This is the fixed foot of a 32 kg robot arm carrying 5 kg; 250 are needed a year, for IP54. Measured from the vertical axis and the pedestal top, it takes M8 bolts at (±70, ±70) mm and 6 mm dowels at (58, ±79), and carries a reducer at 189 mm height, with a 115 mm body and twelve M5 screws on a 132 circle, which brings 137 N·m of peak torque and 330 N·m of tilt. Inside go a 60 mm square, 118 mm long motor, 55 mm behind the axis and hung from four M5 posts on a 63 mm radius at 170 mm height, a cable loop, and a stop pin, 12 mm wide, that rises through the deck 72 to 81 mm in front of the axis and is seated at 160 mm height with three M6 screws on a 65 mm radius; a 92 × 152 mm connector plate closes the back at 139 mm, centred 86 mm up, and a 3.5 mm thick plate and gasket close the underside.

The motor, cable loop and connectors need a closed room with a stiff deck above it. I cast it in A356 in sand, with a core for the room; at 250 a year a pattern is reasonable and a die is not.

The column has 6 mm walls, measured toward the axis; on the flanks of the flutes that leaves about 5.2 mm. The deck is 21 mm thick, so the reducer's M5 threads can be 11.5 mm deep and stay blind. At the front it thickens down to 160 mm height, where the stop pin's foot bolts on.

The foot is 18 mm thick. I mill its middle back by 4 mm, so it stands on four corner pads. The same recess takes the 3.5 mm of bottom plate and gasket with 0.5 mm to spare. The motor goes in through a 140 mm opening there, with a notch 66 mm wide that reaches 88 mm behind the axis, since the motor's back stands at 85 mm. All mating faces carry 2 mm of stock for milling. The M8 heads can't bear on the foot's raw upper face, whose 1.05° of draft would leave a gap of 0.24 mm across a 13 mm head. So an 18 mm seat is spot-faced round each bolt hole, at 16.5 mm height, which is about 1 mm into the raw face.

The model, in CadQuery:

```python
"""Base."""

import math
import cadquery as cq

UP = (0, 0, 1)
DOWN = (0, 0, -1)
BACK = (-1, 0, 0)
WALL = 5
STOCK = 2
LEAD = 0.5
PITCH = {3: 0.5, 4: 0.7, 5: 0.8, 6: 1}
CLEAR = {8: 9}
DRILL_POINT = 140


def turned(profile, at, way):
    """Solids of a closed (radius, z) profile, whose z points along way at each place."""
    tool = cq.Workplane("XZ").polyline(profile).close().revolve(360, (0, 0, 0), (0, 1, 0)).val()
    return cq.Workplane().newObject([tool.moved(cq.Location(cq.Plane(p, normal=way))) for p in at])


def bored(at, way, d, depth):
    """Plain holes with a lead at the mouth."""
    return turned([(0, 0), (d / 2 + LEAD, 0), (d / 2, -LEAD), (d / 2, -depth), (0, -depth)], at, way)


def tapped(at, way, d, depth):
    """A tap drill goes a few pitches beyond the thread."""
    core, end = (d - PITCH[d]) / 2, depth + 3 * PITCH[d]
    point = core / math.tan(math.radians(DRILL_POINT / 2))
    return turned([(0, 0), (d / 2, 0), (d / 2, -depth), (core, -depth), (core, -end), (0, -end - point)], at, way)


def block(x0, x1, y0, y1, z0, z1):
    return cq.Workplane().box(x1 - x0, y1 - y0, z1 - z0, centered=False).translate((x0, y0, z0))


def polar(r, angle):
    return r * math.cos(math.radians(angle)), r * math.sin(math.radians(angle))


MARK_WIDE = 4  # an axis is at zero when a key of this width lies in the marks of both its links


def even(rows, count):
    """Rows at even steps, on curves that pass through the given ones and never overshoot them."""
    steps = [math.hypot(b[0] - a[0], max(abs(v - u) for u, v in zip(a[1:], b[1:]))) for a, b in zip(rows, rows[1:])]
    rates = [[(v - u) / h for u, v in zip(a, b)] for a, b, h in zip(rows, rows[1:], steps)]
    slopes = [rates[0], *([2 * p * q / (p + q) if p * q > 0 else 0 for p, q in zip(a, b)] for a, b in zip(rates, rates[1:])), rates[-1]]
    out = []
    for i in range(count):
        s, k = i * sum(steps) / (count - 1), 0
        while k < len(steps) - 1 and s > steps[k]:
            s, k = s - steps[k], k + 1
        t, h = s / steps[k], steps[k]
        out.append([(1 + 2 * t) * (1 - t) ** 2 * a + t * (1 - t) ** 2 * h * p + t * t * (3 - 2 * t) * b + t * t * (t - 1) * h * q for a, b, p, q in zip(rows[k], rows[k + 1], slopes[k], slopes[k + 1])])
    return out


REDUCER_PCD, REDUCER_COUNT, REDUCER_SCREW, REDUCER_BODY = 132, 12, 5, 115  # size 32: the arm at peak torque and full swing tilts its bearing with 330 N m
FOOT_CORNER, FOOT_SIDE, FOOT_HIGH, FOOT_RELIEF, FOOT_PAD, PAD_ROUND = 83, 98, 18, 4, 52, 20
FOOT_BOLTS, FOOT_DOWEL = 70, (58, 79)
DECK_Z, DECK_UNDER = 189, 170
COLUMN = [(FOOT_HIGH - 2, 95, 91), (FOOT_HIGH + 3, 95, 83), (34, 94.5, 78), (60, 94, 78.5), (110, 92.5, 81), (150, 90.5, 85), (178, 88.5, 88), (DECK_Z + STOCK, 88, 88)]  # z, radius, radius in a flute
FLUTE, COLUMN_WALL = 26, 6  # half a flute's angle
BOX_BACK, BOX_HALF, BOX_BOTTOM, BOX_TOP, BOX_CORNER, BOX_LAND = -139, 46, 10, 162, 9, 11
HATCH_D, HATCH_NOTCH, HATCH_HALF = 140, -88, 33  # the opening underneath
POST_RADIUS = 63
POST_ANGLES = (60, -60, 120, -120)
POSTS = [polar(POST_RADIUS, a) for a in POST_ANGLES]
STOP_INNER = 72
STOP_OUTER = 81
STOP_SEAT_Z, STOP_FOOT, STOP_HALF = 160, 12, 36  # the foot's upper face, thickness and half length
STOP_SEAT_D, STOP_SEAT_X = 130, 19.5  # the circle that the foot's seat is faced to, so that the sealant has a land all round the slot
STOP_SLOT = (10.2, 24)  # wide, and degrees between its round ends
STOP_RADIUS = (STOP_INNER + STOP_OUTER + 0.2) / 2
STOP_SCREWS = [polar(65, a) for a in (-26, 0, 26)]
RING_SCREWS = [polar(REDUCER_PCD / 2, 15 + 360 * k / REDUCER_COUNT) for k in range(REDUCER_COUNT)]
POST_SEAT = 40  # the standoffs' seats under the deck
POST_SEATS = [polar(POST_RADIUS + 6.5 - POST_SEAT / 2, a) for a in POST_ANGLES]
BASE_BOLTS = [(i * FOOT_BOLTS, j * FOOT_BOLTS) for i in (1, -1) for j in (1, -1)]
BOLT_SEAT_D, BOLT_SEAT_Z = 18, 16.5  # spot-faced for the bolts' heads, since the foot's raw upper face has draft
BASE_DOWELS = [(FOOT_DOWEL[0], j * FOOT_DOWEL[1]) for j in (1, -1)]
BASE_HATCH = [(x, j * y, FOOT_RELIEF) for x, y in ((70, 27), (0, 75), (-72, 39)) for j in (1, -1)]
BASE_BOX = [(BOX_BACK, j * (BOX_HALF - 4.5), z) for j in (1, -1) for z in (BOX_BOTTOM + 9, (BOX_BOTTOM + BOX_TOP) / 2, BOX_TOP - 9)]


def column(wall=0):
    """The fluted column; with wall, the room inside it."""
    rings = []
    for z, full, flute in even(COLUMN, 18):
        dips = [(a, math.cos(math.pi / 2 * min(abs(a % 90 - 45) / FLUTE, 1)) ** 1.4) for a in range(0, 360, 5)]
        points = [cq.Vector(*polar(full - (full - flute) * dip - wall, a), z) for a, dip in dips]
        edge = cq.Edge.makeSpline(points, periodic=True, parameters=list(range(len(points) + 1)))
        rings.append(cq.Wire.assembleEdges([edge]))
    return cq.Workplane(obj=cq.Solid.makeLoft(rings))


def drafted(z0, z1):
    """The layer between two heights, which hold at y = 45; it is thickest on y = 0, where the mould parts."""
    half = 110
    low, high, edge = z0 - 0.8, z1 + 0.8, half * math.tan(math.radians(1.05))
    return (
        cq.Workplane("YZ", origin=(-170, 0, 0))
        .polyline([(-half, low + edge), (0, low), (half, low + edge), (half, high - edge), (0, high), (-half, high - edge)])
        .close()
        .extrude(290)
    )


# the outside
foot = (
    cq.Workplane("XY")
    .moveTo(FOOT_CORNER, -FOOT_CORNER)
    .threePointArc((FOOT_SIDE, 0), (FOOT_CORNER, FOOT_CORNER))
    .threePointArc((0, FOOT_SIDE), (-FOOT_CORNER, FOOT_CORNER))
    .threePointArc((-FOOT_SIDE, 0), (-FOOT_CORNER, -FOOT_CORNER))
    .threePointArc((0, -FOOT_SIDE), (FOOT_CORNER, -FOOT_CORNER))
    .close()
    .extrude(2 * FOOT_HIGH)
    .edges("|Z")
    .fillet(6)
    .intersect(drafted(-FOOT_HIGH, FOOT_HIGH))
)
connector_box = (
    block(BOX_BACK, -60, -BOX_HALF, BOX_HALF, BOX_BOTTOM - 1, BOX_TOP + 1)
    .edges("|X")
    .fillet(BOX_CORNER + 1)
    .intersect(drafted(BOX_BOTTOM, BOX_TOP))
)
skin = foot.union(column()).union(connector_box)

# the room inside
box_room = (
    block(BOX_BACK + BOX_LAND, -60, -BOX_HALF + WALL, BOX_HALF - WALL, FOOT_HIGH + 2, BOX_TOP - WALL)
    .edges("|X and >Z")
    .fillet(5)
)
box_mouth = (
    block(BOX_BACK - 30, BOX_BACK + BOX_LAND, -BOX_HALF + BOX_LAND, BOX_HALF - BOX_LAND, BOX_BOTTOM + BOX_LAND, BOX_TOP - BOX_LAND)
    .edges("|X")
    .fillet(5)
)
hatch = (
    block(HATCH_NOTCH, 0, -HATCH_HALF, HATCH_HALF, -30, FOOT_HIGH + 8)
    .edges("|Z")
    .fillet(9)
    .union(cq.Workplane("XY", origin=(0, 0, -30)).circle(HATCH_D / 2).extrude(FOOT_HIGH + 38))
)
room = (
    column(COLUMN_WALL)
    .intersect(block(-120, 120, -120, 120, FOOT_HIGH + 2, DECK_UNDER - STOCK))
    .cut(block(40, 100, -STOP_HALF, STOP_HALF, STOP_SEAT_Z - STOCK, DECK_UNDER))
    .union(box_room)
    .union(box_mouth)
    .union(hatch)
    .union(cq.Workplane("XY", origin=(0, 0, STOP_SEAT_Z - 10)).circle(REDUCER_BODY / 2 - STOCK).extrude(70))
)

base = skin.cut(room).cut(block(-160, 120, -120, 120, DECK_Z, DECK_Z + 5))

# it stands on four corner pads
pads = (
    cq.Workplane("XY")
    .rarray(2 * FOOT_PAD + 76, 2 * FOOT_PAD + 76, 2, 2)
    .rect(76, 76)
    .extrude(FOOT_RELIEF)
    .edges("|Z")
    .fillet(PAD_ROUND)
)
base = base.cut(cq.Workplane("XY").rect(240, 240).extrude(FOOT_RELIEF).cut(pads))

# the standoffs' seats, the stop's slot and seat, and the zero mark
base = base.cut(
    cq.Workplane("XY", origin=(0, 0, DECK_UNDER)).pushPoints(POST_SEATS).circle(POST_SEAT / 2).extrude(-STOCK - 1)
)
slot_inner, slot_outer, slot_end = STOP_RADIUS - STOP_SLOT[0] / 2, STOP_RADIUS + STOP_SLOT[0] / 2, STOP_SLOT[1] / 2
base = base.cut(
    cq.Workplane("XY", origin=(0, 0, DECK_Z))
    .moveTo(*polar(slot_outer, -slot_end))
    .threePointArc((slot_outer, 0), polar(slot_outer, slot_end))
    .tangentArcPoint(polar(slot_inner, slot_end), relative=False)
    .threePointArc((slot_inner, 0), polar(slot_inner, -slot_end))
    .tangentArcPoint(polar(slot_outer, -slot_end), relative=False)
    .close()
    .extrude(STOP_SEAT_Z - STOCK - 1 - DECK_Z)
)
base = base.cut(
    cq.Workplane("XY", origin=(STOP_SEAT_X, 0, STOP_SEAT_Z)).circle(STOP_SEAT_D / 2).extrude(-STOP_FOOT)
)
base = base.cut(
    cq.Workplane("XY", origin=(-COLUMN[-1][1] - MARK_WIDE / 2, 0, DECK_Z)).slot2D(2 * MARK_WIDE, MARK_WIDE).extrude(-8)
)

# the reducer's seat and the holes
base = (
    base.cut(bored([(0, 0, DECK_Z)], UP, REDUCER_BODY, DECK_Z - STOP_SEAT_Z + STOCK + 1))
    .cut(tapped([(x, y, DECK_Z) for x, y in RING_SCREWS], UP, REDUCER_SCREW, 11.5))
    .cut(tapped([(x, y, DECK_Z) for x, y in POSTS], UP, 5, DECK_Z - DECK_UNDER + 2))
    .cut(tapped([(x, y, DECK_Z) for x, y in STOP_SCREWS], UP, 6, DECK_Z - STOP_SEAT_Z + 2))
    .cut(bored([(x, y, 0) for x, y in BASE_BOLTS], DOWN, CLEAR[8], FOOT_HIGH + 1))
    .cut(
        cq.Workplane("XY", origin=(0, 0, BOLT_SEAT_Z))
        .pushPoints(BASE_BOLTS)
        .circle(BOLT_SEAT_D / 2)
        .extrude(FOOT_HIGH + 2 - BOLT_SEAT_Z)
    )
    .cut(bored([(x, y, 0) for x, y in BASE_DOWELS], DOWN, 6, FOOT_HIGH + 1))
    .cut(tapped(BASE_HATCH, DOWN, 3, 7))
    .cut(tapped(BASE_BOX, BACK, 4, 7.5))
)

result = base
```
